Design the hollow shaft that joins motor, brake and gear in a robot's shoulder joint. Positions run forward from the rear face of the rear bearing.

- Two ball bearings, bore 25 mm: at 0 to 4 and 34.5 to 38.5 mm. The rear one takes the gear's thrust both ways.
- Motor rotor, bore 40 mm, bonded on at 9 to 31 mm.
- Brake disc, bore 24 mm, from 0 back to −13.5 mm. Behind it sits an encoder ring 3 mm thick, bore 24.07 mm, bonded on.
- Grease seal for a 25 mm shaft, at 40 to 44 mm.
- Gear's wave generator, bore 24 mm, at 44.5 to 54 mm.
- A second seal, for 23 mm, whose lip runs near 62.7 mm. A wall that turns with the joint's output stands at 65.8 mm.
- A cable tube of 20 mm passes through and turns separately.
- Torque 1.8 N m peak; speed up to 4,800 rpm.
- 120 a year.

The tube inside and the bearings outside leave little room, so the wall comes first. A bore of 21 mm clears the cable tube by 0.5 mm all round. That leaves 1.5 mm under the wave generator and 1.0 mm at the nose. Torque is no problem: 1.8 N m gives about 1.6 MPa of shear at the generator's seat. But thin walls must bear press fits, and a seal lip at π x 25 mm x 80 turns a second = 6.3 m/s. I choose quenched and tempered 42CrMo4, turned. At its 30 HRC or so the lips would soon wear grooves; above 4 m/s they want about 55 HRC. So the turned shaft is nitrided, about 0.2 mm deep and to at least 600 HV. Then journals, seats and nose are ground, by no more than 0.03 mm a side, and the two lips' tracks without feed along the shaft, so that no spiral pumps grease past them.

The diameters step down from the rotor toward both ends, so every piece slides on from its own side. Collars of 27 mm stop the two bearings. The rotor's seat is 39.96 mm, which leaves 0.04 mm for adhesive, and a shoulder of 43 mm stops the rotor. The seats of generator and brake are 24.03 mm, for a press fit. The nose ends at 64.8 mm: past the seal's lip, and 1 mm short of the wall.

The model, in CadQuery:

```python
"""Motor shaft 25. It lies along Z, with forward up; the rear face of the rear bearing, from which the brief counts, is at z = -74.3."""

import cadquery as cq
from math import dist

BALL_WIDTH = 4
SEAL_WIDTH = 4
CUP_BOSS = 4
BRAKE_SEAT = 5
BRAKE_LENGTH = 13
CODE_RING = 3
CUP_NUT = 6
WAVE_WASHER = 0.5
PRESS = 0.03
BEARING_FIT = 0.01
GLUE = 0.04

gear_width, gear_cup = 10, 21.8
roller_width, roller_top = 13, 18
motor_bore, overhang, ball_bore = 40, 5, 25
stack, tube = 18, 20

# the heights at which the joint's units stack
roller_foot = roller_top - roller_width
cup = roller_foot - 3.5
nut_floor = cup - CUP_BOSS - CUP_NUT
gear_seat = cup - gear_cup - gear_width
wall = gear_seat - SEAL_WIDTH - 1 - BALL_WIDTH
stator = wall - 1 - overhang
rear = stator - stack - overhang - 1
brake = rear - BRAKE_SEAT
code = brake - BRAKE_LENGTH - 0.5
front = gear_seat + gear_width

# the shaft's radii
bore, nose = (tube + 1) / 2, (tube + 3) / 2
end = (ball_bore - 1 + PRESS) / 2
journal = (ball_bore + BEARING_FIT) / 2
collar = ball_bore / 2 + 1
rotor = (motor_bore - GLUE) / 2


def corners(profile):
    """A turned section's corners (r, z), with a chamfer wherever a third number gives one."""
    points = []
    for before, (r, z, *edge), after in zip(profile[-1:] + profile, profile, profile[1:] + profile[:1]):
        ends = [(other, edge[0] / dist((r, z), other[:2])) for other in (before, after)] if edge else [(before, 0)]
        points += [(r + (other[0] - r) * share, z + (other[1] - z) * share) for other, share in ends]
    return points


profile = [
    (bore, code - CODE_RING, 0.3),
    (end, code - CODE_RING, 0.3),
    (end, brake + 0.1),
    (journal, brake + 0.1, 0.2),
    (journal, brake + BALL_WIDTH),
    (collar, brake + BALL_WIDTH),
    (collar, stator - stack - 2),
    (rotor, stator - stack - 2, 0.5),
    (rotor, stator + 2),
    (rotor + 1.5, stator + 2),
    (rotor + 1.5, wall - 1),
    (collar, wall - 1),
    (collar, wall - WAVE_WASHER),
    (journal, wall - WAVE_WASHER),
    (journal, gear_seat + 0.5, 0.2),
    (end, gear_seat + 0.5),
    (end, front, 0.3),
    (nose, front),
    (nose, nut_floor - 1, 0.4),
    (bore, nut_floor - 1, 0.2),
]

result = cq.Workplane("XZ").polyline(corners(profile)).close().revolve(360, (0, 0, 0), (0, 1, 0))
```
